In a slip clutch, disc springs press on a worm wheel through the inner ring of a bearing. This washer passes their force into that ring.

- Spring force: about 8 kN, constant.
- Springs: 70 mm outside, 35.5 mm bore. The first stands on its inner edge, its rim leaning away from the gearbox.
- Bearing 6807, 35 × 47 × 7 mm; its inner ring's face ends at about 38.8 mm diameter.
- The gearbox case holds the bearing behind a fixed lip, 2 mm thick with a 43 mm bore. The springs must not touch the case.
- Everything sits on a 35 mm hub that turns at about 5 rpm. The washer may slip against its neighbours when the clutch does.
- Greased.

Eight kilonewtons have to reach a narrow ring through a 43 mm hole. The washer is therefore stepped. A nose of 38 mm diameter, 1 mm high, bears on the inner ring alone. Behind it a 42 mm rim, 2 mm thick, gives the spring its seat and turns inside the case's lip with 0.5 mm of room all round.

At 3 mm in all, the washer stands 1 mm out of the case, which keeps the spring's inner edge clear. That edge presses almost straight above the nose, so the rim is hardly bent.

The nose's area is 161 mm², which makes 50 MPa. The spring's edge, however, touches along a line and would dig into aluminium. That decides for C45 steel, turned from bar with a 35.2 mm bore. Blackening helps to hold grease on the faces that may slip.

The part in CadQuery (millimetres):

```python
"""Clutch washer. Seat of the disc springs; it presses on the worm wheel through the bearing's inner ring"""

import cadquery as cq

BEARINGS = {"6002": (15, 32, 9), "6804": (20, 32, 7), "6807": (35, 47, 7), "3202": (15, 35, 15.9),
            "BE20": (20, 55, 16)}  # ISO 15; BE20 is a 6204 in an aligning ring
THRUST_T = 3
WORM_WHEEL_SHOULDER_D = 38
DISC_SEAT_D = 42

shaft = BEARINGS["6807"][0]
nose = WORM_WHEEL_SHOULDER_D
outside = DISC_SEAT_D

washer = (
    cq.Workplane("XY")
    .circle(nose / 2).extrude(1)
    .faces(">Z").workplane()
    .circle(outside / 2).extrude(THRUST_T - 1)
    .faces(">Z").edges().chamfer(0.3)
    .faces(">Z").workplane()
    .hole(shaft + 0.2)
)

result = washer
```
